This shaft takes a belt pulley's torque into the shoulder reducer of a robot arm. Positions run outward from the inner bearing's inner face.

- Two ball bearings of 12 mm bore, 10 mm wide, at 0 to 10 and 24 to 34 mm, with a spacer between them.
- Pulley: 12 mm bore with a 4 mm keyway, hub from 34 to 50 mm.
- Reducer's rotor: 12 mm bore with a 4 mm keyway, hub from −20 to −8 mm.
- Seal lip for an 18 mm shaft, between −2 and −7 mm. It keeps the grease from the bearings.
- Peak torque 5.8 N·m both ways, up to 4,700 rpm.
- Belt pull 230 N, at 45.5 mm.
- Pulley and rotor must come off for service.
- One an arm, 1,000 arms a year.

All three bores are 12 mm, so the shaft is a 12 mm bar with one collar, turned from 20 mm stock. The 18 mm collar does three jobs: the bearings stop against one side, the rotor against the other, and the seal runs on its ground surface.

The shaft goes in bearing end first, so the collar must pass through the seal. The free lip is up to 1 mm under 18 mm, and a plain 0.3 mm chamfer would leave an edge 17.4 mm across, up to 0.4 mm wider than the lip, which could cut it. So the collar's bearing side has a smooth lead-in from 18 down to 16.2 mm at 25° to the axis. That is 1.9 mm long, ends short of the lip and leaves the bearing its shoulder.

The belt bends the shaft at the outer bearing with 230 × 16.5 mm = 3.8 N·m, or 22 MPa in 12 mm. The key seats are 2.5 mm deep. Taken as a 9.5 mm round with the end thread in it, the shaft sees about 35 MPa of torsion there. 42CrMo4 bears both with a wide margin under reversing load.

The bearing seat is ground to 12.006 mm and the ends are 11.99 mm, so the hubs slide on. Each end stops 0.3 mm short of its hub and has an M4 thread. A screw and washer then clamp the hub and not the shaft's end.

The part in build123d (millimetres):

```python
"""J2 input shaft."""

import math
from dataclasses import dataclass
from itertools import groupby
from build123d import *

UP = (0, 0, 1)
PITCH = {3: 0.5, 4: 0.7, 5: 0.8, 6: 1.0, 8: 1.25, 10: 1.0}
TAP_DRILL = {3: 2.5, 4: 3.3, 5: 4.2, 6: 5.0, 8: 6.8, 10: 9.0}
CLEAR = {3: 3.4, 4: 4.5, 5: 5.5, 6: 6.6, 8: 9.0}
JOURNAL_GRIP = 0.006
POINT, SINK = math.tan(math.radians(20)) / 2, 2.24  # a drill's point and a countersink, by the diameter


def tangents(circles):
    """Where a line that runs anticlockwise round circles (u, v, r) leaves each and meets the next. A negative r is a hollow."""
    runs = []
    for (u0, v0, r0), (u1, v1, r1) in zip(circles, [*circles[1:], circles[0]]):
        a = math.atan2(v1 - v0, u1 - u0) - math.asin((r1 - r0) / math.hypot(u1 - u0, v1 - v0))
        runs.append(((u0 + r0 * math.sin(a), v0 - r0 * math.cos(a)), (u1 + r1 * math.sin(a), v1 - r1 * math.cos(a)), a))
    return runs


def outline(circles, inset=0.0, on=Plane.XY):
    """The closed wire of arcs and tangents round the circles, moved in by inset."""
    circles = [(u, v, r - inset if abs(r) > 1e-9 else 0) for u, v, r in circles]
    runs, edges = tangents(circles), []
    for (u, v, r), before, after in zip(circles, [runs[-1], *runs], runs):
        if r:
            turn = math.copysign((math.copysign(1, r) * (after[2] - before[2])) % math.tau, r)
            a = before[2] + turn / 2
            edges.append(Edge.make_three_point_arc(before[1], (u + r * math.sin(a), v - r * math.cos(a)), after[0]))
        edges.append(Edge.make_line(after[0], after[1]))
    return Wire(edges).moved(on.location)


def corners(points):
    """The circles that round the corners (u, v, r) of an anticlockwise polygon."""
    circles = []
    for a, (u, v, r), c in zip([points[-1], *points], points, [*points[1:], points[0]]):
        p, q = Vector(a[0] - u, a[1] - v).normalized(), Vector(c[0] - u, c[1] - v).normalized()
        centre = Vector(u, v) + (p + q) * (r / abs(p.cross(q).Z))
        circles.append((centre.X, centre.Y, math.copysign(r, q.cross(p).Z)))
    return circles


def oblong(u0, u1, v0, v1, r):
    return corners([(u0, v0, r), (u1, v0, r), (u1, v1, r), (u0, v1, r)])


def at_x(x):
    return Plane.YZ.offset(x)


def slab(circles, plane, height, inset=0.0):
    return Solid.extrude(Face(outline(circles, inset, plane)), plane.z_dir * height)


def spun(profile, at=(0, 0, 0), out=UP):
    """A round body from (diameter, distance along out) pairs; its ends are closed to the axis."""
    points = [(0, profile[0][1]), *((d / 2, h) for d, h in profile if d), (0, profile[-1][1])]
    body = Solid.revolve(Face(Wire.make_polygon([(r, 0, h) for r, h in points])), 360, Axis.Z)
    return body.moved(Plane(at, z_dir=out).location)


def hoop(profile):
    """A ring round Z from the (diameter, z) corners of its section."""
    return Solid.revolve(Face(Wire.make_polygon([(d / 2, 0, z) for d, z in profile])), 360, Axis.Z)


def rod(d, start, end, at=(0, 0, 0), out=UP):
    return spun([(d, start), (d, end)], at, out)


def ring_of(count, pcd, start=0.0, centre=(0, 0)):
    return [(centre[0] + pcd / 2 * math.cos(a), centre[1] + pcd / 2 * math.sin(a)) for a in (math.radians(start + 360 * k / count) for k in range(count))]


def polar(r, angle):
    return r * math.cos(math.radians(angle)), r * math.sin(math.radians(angle))


def on(plane, points):
    return [plane.from_local_coords((u, v, 0)) for u, v in points]


@dataclass
class Holes:
    """Holes that start at the points. kind: drill, ream, tap (d is the thread), sink (d is the screw) or spot (flat, from depth above the points)."""

    name: str
    out: tuple
    points: list
    d: float
    depth: float
    kind: str = "drill"

    def drilled(self):
        """Diameter and depth of the drilled hole."""
        if self.kind == "tap":
            return TAP_DRILL[self.d], self.depth + 3 * PITCH[self.d]
        return {"ream": (round(self.d - (0.2 if self.d > 5 else 0.1), 1), self.depth + 1), "sink": (CLEAR.get(self.d), self.depth)}.get(self.kind, (self.d, self.depth))

    def solids(self):
        core, deep = self.drilled()
        profile = [(0, -deep - core * POINT), (core, -deep)]
        if self.kind == "spot":
            profile = [(self.d, 0), (self.d, self.depth)]
        elif self.kind == "sink":
            profile += [(core, (core - SINK * self.d) / 2), (SINK * self.d + 0.4, 0.2)]
        else:
            profile += [(core, -self.depth), (self.d, -self.depth)] * (self.kind != "drill") + [(self.d, 1)]
        return [spun(profile, p, self.out) for p in self.points]


@dataclass
class Pocket:
    """All that lies within the circles, up to high above the plane, but for a round island (u, v, d). edge_only: the casting is open in its middle."""

    name: str
    plane: Plane
    circles: list
    high: float
    edge_only: bool = False
    island: tuple = None

    def solids(self):
        body = slab(self.circles, self.plane, self.high + 0.1)
        return [body - rod(self.island[2], -1, self.high + 1, on(self.plane, [self.island[:2]])[0], self.plane.z_dir) if self.island else body]


def machine(cuts):
    for cut in cuts:
        add(cut.solids(), mode=Mode.SUBTRACT)


@dataclass
class Round:
    """A turned shape along Z. outside and inside: its start, then (diameter, up to) for each step; grooves, recesses: (root diameter, from, width), outside and inside;
    journal, land, hub: which outside steps are ground, for a bearing, a seal's lip and a pulley; lead: the depth and length of the lead-in at the land's end."""

    outside: list
    inside: list = ()
    grooves: list = ()
    recesses: list = ()
    edge: float = 0.3
    journal: int = 0
    land: int = 0
    hub: int = 0
    lead: tuple = None

    def profile(self, inner=False):
        """Its (diameter, z) corners in rising z, with the outer edges chamfered."""
        z, *steps = self.inside if inner else self.outside
        way, sizes, points = -1 if inner else 1, [d for d, _ in steps], []
        for k, ((d, to), before, after) in enumerate(zip(steps, [None, *sizes], [*sizes[1:], None]), 1):
            first, last = (self.edge * (n is None or way * (d - n) > 2 * self.edge + 0.2) * bool(d) for n in (before, after))
            deep, long = self.lead if self.lead and k == self.land and not inner else (last, last)
            points += [(d - 2 * way * first, z), *[(d, z + first)] * bool(first), *[(d, to - long)] * bool(long), (d - 2 * way * deep, to)]
            z = to
        return points

    def solid(self):
        body = spun(self.profile())
        for hollow, points in groupby(self.profile(True) if self.inside else [], lambda p: p[0] > 0):
            if hollow:
                body -= spun(list(points))
        for root, z, wide in self.grooves:
            body -= hoop([(root, z), (root + 8, z), (root + 8, z + wide), (root, z + wide)])
        for root, z, wide in self.recesses:
            body -= rod(root, z, z + wide)
        return body


def turned(shape, cuts=()):
    with BuildPart() as piece:
        add(shape.solid())
        machine(cuts)
    return piece.part


@dataclass(frozen=True)
class Bolts:
    count: int
    pcd: float
    m: int
    start: float = 0

    def at(self, centre=(0, 0)):
        return ring_of(self.count, self.pcd, self.start, centre)


@dataclass(frozen=True)
class Dowel:
    """A diamond pin that clocks a reducer's output to its link, half of its length in each. The pilot centres them."""

    d: float
    long: float
    r: float
    angle: float = 0

    def at(self):
        return [polar(self.r, self.angle)]


@dataclass(frozen=True)
class CupGear:
    """A cup-type strain-wave unit. z = 0 is its input face, and its output looks to -z."""

    flange_d: float
    flange: float
    body_d: float
    length: float
    mouth: float
    cup_d: float
    out_d: float
    out_thick: float
    out_proud: float
    bolts: Bolts
    out_bolts: Bolts
    cam: tuple  # the wave generator: from, to, bore
    dowel: Dowel
    spigot: tuple = (0, 0)  # at its input face: diameter, length
    spacer: float = 0  # between the input shaft's bearings on J2 and J3, whose wave generators are dished round them


GEAR_J2 = CupGear(110, 14, 98, 56, 86, 81, 70, 14, 4, Bolts(12, 100, 5), Bolts(8, 44, 8, 22.5), (-22, -8, 12), Dowel(6, 12, 29), spacer=14)
KEYS = {8: (2, 1.2, 1.0), 12: (4, 2.5, 1.8), 14: (5, 3, 2.3), 22: (4, 1.5, 1.8), 42: (6, 2.5, 2.8)}  # by shaft: width, depth in the shaft, depth in the hub; DIN 6885, but smaller on the hollow shafts of 22 and 42
BEARINGS = {"6800": (10, 19, 5), "6201": (12, 32, 10), "6805": (25, 37, 7), "6810": (50, 65, 7)}
ARM_SEAL = (18, 32, 5)
SEAL_LEAD = (0.9, 0.9 / math.tan(math.radians(25)))  # smooth, from 18 down to 16.2, so that the collar opens the seal's lip and doesn't cut it
HUB_LONG = 16  # of the pulley
ARM_BEARING = BEARINGS["6201"]
ARM_COLLAR = 8
CAM_HUB = 12


def bearings_long(gear):
    return 2 * ARM_BEARING[2] + gear.spacer


@dataclass
class Shaft:
    """keys: (shaft diameter, middle, length) on +X, each run out at the nearer end; ends: their tapped holes; flat: (diameter, from, to) for a set screw."""

    shape: Round
    keys: list
    ends: list
    flat: tuple = None

    def cuts(self):
        cuts = []
        for d, middle, long in self.keys:
            wide, deep, _ = KEYS[d]
            way = math.copysign(1, middle)
            seat = [(0, middle - way * (long - wide) / 2, wide / 2), (0, middle + way * (long / 2 + wide), wide / 2)]
            cuts.append(Pocket("key seat", at_x(d / 2 - deep), seat, deep))
        if self.flat:
            d, start, end = self.flat
            cuts.append(Pocket("flat", at_x(d / 2 - 0.6), oblong(-6, 6, start, end, 1.6), 0.6))
        return cuts

    def part(self):
        return turned(self.shape, [*self.cuts(), *self.ends])


def end_thread(z, m):
    return Holes("end screw", (0, 0, math.copysign(1, z)), [Vector(0, 0, z)], m, 2.5 * m - (m == 3) * 1, "tap")


def arm_shaft(gear):
    start, end = 0.3 - ARM_COLLAR - CAM_HUB, bearings_long(gear) + HUB_LONG - 0.3
    shape = Round([start, (11.99, -ARM_COLLAR), (ARM_SEAL[0], 0), (ARM_BEARING[0] + JOURNAL_GRIP, bearings_long(gear) - 0.2), (11.99, end)], journal=3, land=2, hub=4, lead=SEAL_LEAD)
    return Shaft(shape, [(12, start + 5.2, 10), (12, end - 5.2, 10)], [end_thread(start, 4), end_thread(end, 4)])


J2_SHAFT = arm_shaft(GEAR_J2)

result = J2_SHAFT.part()
```
